- Carries a 7.25 kg bus plug switch on an overhead busway housing, and earths the switch to it.
- Housing: 220 mm high and 54 mm deep, with a ¼ in or M6 bolt at its lower edge. The bolt's distance from the face is not given.
- Switch box: its flat steel back is parallel to the housing's face. It has an upright row of four 4.1 mm holes, 18 and 78 mm above and below the housing's mid-height.
- The box's opening for its contacts starts 24 mm to one side of that row. Stay out of it.
- The contacts stand 46 mm out from the box's back, and the bars lie 25 mm behind the housing's face. The hanger must touch the housing before contacts meet bars.
- Load: 71 N of weight plus a 150 N downward pull, 221 N.
- Indoors, dry; 3,000 a year.

The hanger has to hook over the housing, bolt under it and earth the box. One strip of 2.66 mm S235 does all three, laser cut and bent, so it needs no die. It is powder coated, but left bare where it meets housing and box, to carry the earth current.

Inside, it measures 228 mm between hook and foot and 58 mm behind the hook. The housing rests on the rivet heads, which stand 2.4 mm out, so it takes up 54 + 2.4 = 56.4 mm of that depth and leaves 1.6 mm of play. The lip reaches 14 mm down behind the housing. The hook goes on first, so earth is made before the contacts reach the bars. The foot has one long slot, 6.6 mm wide, because the bolt's distance from the face is open. It takes a bolt anywhere from 6 to 48 mm behind the housing's face; nearer an edge, the bolt's 12 mm sleeve would stand out past the housing. Two short slots and a hole would take one only 12, 23 to 30 or 45 mm from the strip's inner face. The slot needn't hold the foot in depth, since weight and pull act in front of the housing and press the foot toward it. Its near end lies 2.4 mm from the bend and may draw a little out of round, which does no harm.

Both inside sizes come from the mounting. The rigid U has to swing past the housing's diagonal, √(220² + 54²) = 226.5 mm, and 228 mm leaves 1.5 mm for that. A U that fits closely round the housing, with 220.7 mm inside, would be 5.8 mm short. The lip, tilting over, needs 54 × cos 17° + 14.3 × tan 17° = 56.0 mm of depth, so 58 mm leaves 2.0 mm, where a close hook of 54.7 mm would miss by 1.3 mm. The back is plain, because a guide flange would need an opening in the housing's face.

The swing leaves 228 − 220 = 8 mm between foot and housing. A steel sleeve on the bolt, 12 mm across and 8 mm long, fills it. The bolt goes in after the swing and has to be 8 mm longer for the sleeve. The contacts enter the bars at a tilt, so try the swing on a dead length of housing first. Along the housing, the slot takes the bolt only at the strip's middle, so see there that the two line up.

CAD program (CadQuery, mm):

```python
"""Hanger. Its back lies on z = 0, against the box, and z runs toward the housing; y runs up from the housing's mid-height.
x = 0 is the strip's middle: the row of rivet holes lies at x = 2.5, and the box's opening for the contacts is on the -x side.
The hook goes over the housing and the foot is bolted under it.
It earths the plug: the faces that meet housing and box are left bare, and the hook meets the housing before the contacts meet the bars."""

import cadquery as cq

G12 = 2.66
RIVET_HOLE = 4.1
HANGER_X, HANGER_W, HANGER_SPAN = 126, 38, 233.3  # 228 inside, to swing past the housing's diagonal of 226.5
HOOK_TOP = 113
HOOK, HOOK_LIP, FOOT, BOLT_HOLE = 63.3, 17, 65, 6.6  # for a 1/4 in or M6 bolt, with a sleeve 12 x 8 between foot and housing
BOLT_SLOT = (11, 53)  # the bolt's nearest and farthest place
HANGER_RIVETS = [(HANGER_X + 2.5, y) for y in (-78, -18, 18, 78)]

top, bottom = HOOK_TOP, HOOK_TOP - HANGER_SPAN
hook_inside, foot_inside = top - G12, bottom + G12

# The bent strip: foot, back and hook; inner radii of one thickness
hanger = (
    cq.Workplane("YZ")
    .polyline([
        (bottom, FOOT), (bottom, 0), (top, 0), (top, HOOK),
        (top - HOOK_LIP, HOOK), (top - HOOK_LIP, HOOK - G12),
        (hook_inside, HOOK - G12), (hook_inside, G12), (foot_inside, G12), (foot_inside, FOOT),
    ])
    .close()
    .extrude(HANGER_W / 2, both=True)
)
hanger = (
    hanger.edges("|X")
    .filter(lambda e: min(abs(e.Center().y - y) for y in (hook_inside, foot_inside)) < 0.01 and e.Center().z < HOOK)
    .fillet(G12)
)
hanger = hanger.edges("|X and (<Z or >Y)").fillet(2 * G12)

rivet_holes = (
    cq.Workplane("XY")
    .pushPoints([(x - HANGER_X, y) for x, y in HANGER_RIVETS])
    .circle(RIVET_HOLE / 2)
    .extrude(G12)
)
foot = cq.Workplane("XZ", origin=(0, bottom, 0))
hanger = (
    hanger.cut(rivet_holes)
    .cut(foot.center(0, sum(BOLT_SLOT) / 2).slot2D(BOLT_SLOT[1] - BOLT_SLOT[0] + BOLT_HOLE, BOLT_HOLE, 90).extrude(-G12))
)

result = hanger
```
